The body of our rescue drone is a moulded nylon shell with a 3 mm wall, and the wing hangs on its flanks. I need a stiffener inside each flank, just behind the main wing tube: 120 a year.

Measure x from the mid-plane, y aft, z up from the ground. At y = 94 the shell's inside face is widest at x = 134, z = 362; at x = 84 it lies at z = 267 and z = 490. We can supply the full curve. The wing's spigot enters through a 35.4 mm hole at y = 72, z = 454 and brings up to 450 N vertically in a 3 g gust. A 28 mm cable hole sits at y = 117, z = 456. Equipment trays fill the middle out to x = 77, and leads run out to x = 100 between z = 355 and 400. The inside gets damp.

The free strip between the two holes runs from y = 89.7 to 103, so a flat frame standing on edge fits. I cut it from 4 mm birch plywood by laser and varnish it. It occupies y = 92 to 96, about 2 mm behind the spigot's hole and 7 mm ahead of the cable hole.

The outer edge follows the shell's inside and is bonded to it with filled epoxy. I sand the laser's char off this edge and keep it free of varnish, and the nylon is flamed and primed there. The edge is cut 1 mm short of the shell, because a moulded wall needs a glue bed of 0.5 to 1.5 mm; a close fit with 0.1 mm would leave too little. The inner edge runs parallel, which makes a C-shaped band 24 mm deep. At mid-height it reaches in to about x = 109, clear of the leads. Both ends stop at x = 84, 7 mm outside the trays.

Stress is no issue: even if one section took all 450 N through the glue at its outer edge, 4 × 24 mm would see 4.7 MPa directly and 14 MPa from bending (450 N × 12 mm / 384 mm³), 19 MPa in all. Birch plywood bears about 30 MPa along its face grain, which I therefore lay upright. The depth is there to keep the thin flank from flexing beside the hole. A flat outline with no holes needs no tooling, and the same piece turned over serves the other flank.

CAD program (CadQuery, mm):

```python
"""Front frame. The solid lies flat: its x is the brief's x, its y the brief's z, and its z runs forward from the brief's y = 94."""

import math
import cadquery as cq

PLY = 4
POD = [(-584, 7, 337, 344, 351, 2, 2), (-572, 27, 322, 343, 369, 2.2, 2.3), (-530, 57, 297, 341, 404, 2.3, 2.9), (-440, 92, 276, 339, 446, 2.4, 3.3),
       (-300, 122, 266, 340, 483, 2.6, 3.7), (-150, 136, 262, 346, 499, 2.9, 4), (0, 138, 260, 355, 503, 3.2, 4), (240, 134, 262, 374, 500, 3.4, 4),
       (380, 122, 277, 394, 493, 3.3, 3.6), (470, 102, 314, 412, 486, 3, 3), (540, 78, 358, 422, 481, 2.7, 2.7), (602, 53, 374, 425, 476, 2.1, 2.1)]
NOSE_Y = POD[0][0]
POD_WALL = 3
GLUE_LINE = 1  # bed of filled epoxy, which takes up the moulding's wall
FRAME_YS, FRAME_X, FRAME_DEPTH = (92, 176), 84, 28


def pod_row(y):
    """The pod's row at y, on curves through the given rows that never overshoot them."""
    runs = [math.sqrt(row[0] - NOSE_Y + 1) for row in POD]
    run = math.sqrt(y - NOSE_Y + 1)
    k = min(max(sum(r <= run for r in runs) - 1, 0), len(POD) - 2)
    rates = [[(v - u) / (s1 - s0) for u, v in zip(a, b)] for a, b, s0, s1 in zip(POD, POD[1:], runs, runs[1:])]
    slopes = [rates[0], *([2 * p * q / (p + q) if p * q > 0 else 0 for p, q in zip(a, b)] for a, b in zip(rates, rates[1:])), rates[-1]]
    h = runs[k + 1] - runs[k]
    t = (run - runs[k]) / h
    return [(1 + 2 * t) * (1 - t) ** 2 * a + t * (1 - t) ** 2 * h * p + t * t * (3 - 2 * t) * b + t * t * (t - 1) * h * q
            for a, b, p, q in zip(POD[k], POD[k + 1], slopes[k], slopes[k + 1])][1:]


def pod_point(y, turn):
    """On the skin, so far round the section from the port flank."""
    half, belly, mid, top, full_above, full_below = pod_row(y)
    c, s = math.cos(turn), math.sin(turn)
    high, full = (top - mid, full_above) if s > 0 else (mid - belly, full_below)
    r = (abs(c) ** full + abs(s) ** full) ** (-1 / full)
    return cq.Vector(half * c * r, y, mid + high * s * r)


def flat_section(y, wall):
    """The section that lies so deep under the skin at y, laid into the sketch plane."""
    def point(turn):
        skin = pod_point(y, turn)
        normal = (pod_point(y + 1, turn) - skin).cross(pod_point(y, turn + 1e-4) - pod_point(y, turn - 1e-4)).normalized()
        outward = cq.Vector(normal.x, 0, normal.z)
        inset = skin - outward * (wall / outward.Length ** 2)
        return cq.Vector(inset.x, inset.z, 0)

    step, edges = math.pi / 12, []
    for side in (1, -1):
        points = [point(side * k * step) for k in range(13)]
        rise = (points[6].y - points[0].y) * step
        edges.append(cq.Edge.makeSpline(points, tangents=[cq.Vector(0, rise, 0), cq.Vector(0, -rise, 0)],
                                        parameters=list(range(13)), scale=False))
    return cq.Wire.assembleEdges(edges)


y = FRAME_YS[0]

outer, inner = (flat_section(y + PLY / 2, wall) for wall in (POD_WALL + GLUE_LINE, FRAME_DEPTH))
frame = (
    cq.Workplane("XY")
    .newObject([outer, inner])
    .toPending()
    .extrude(PLY)
    .translate((0, 0, -PLY / 2))
    .intersect(cq.Workplane("XY", origin=(FRAME_X, 0, 0)).box(100, 600, 2 * PLY, centered=(False, False, True)))
)

result = frame
```
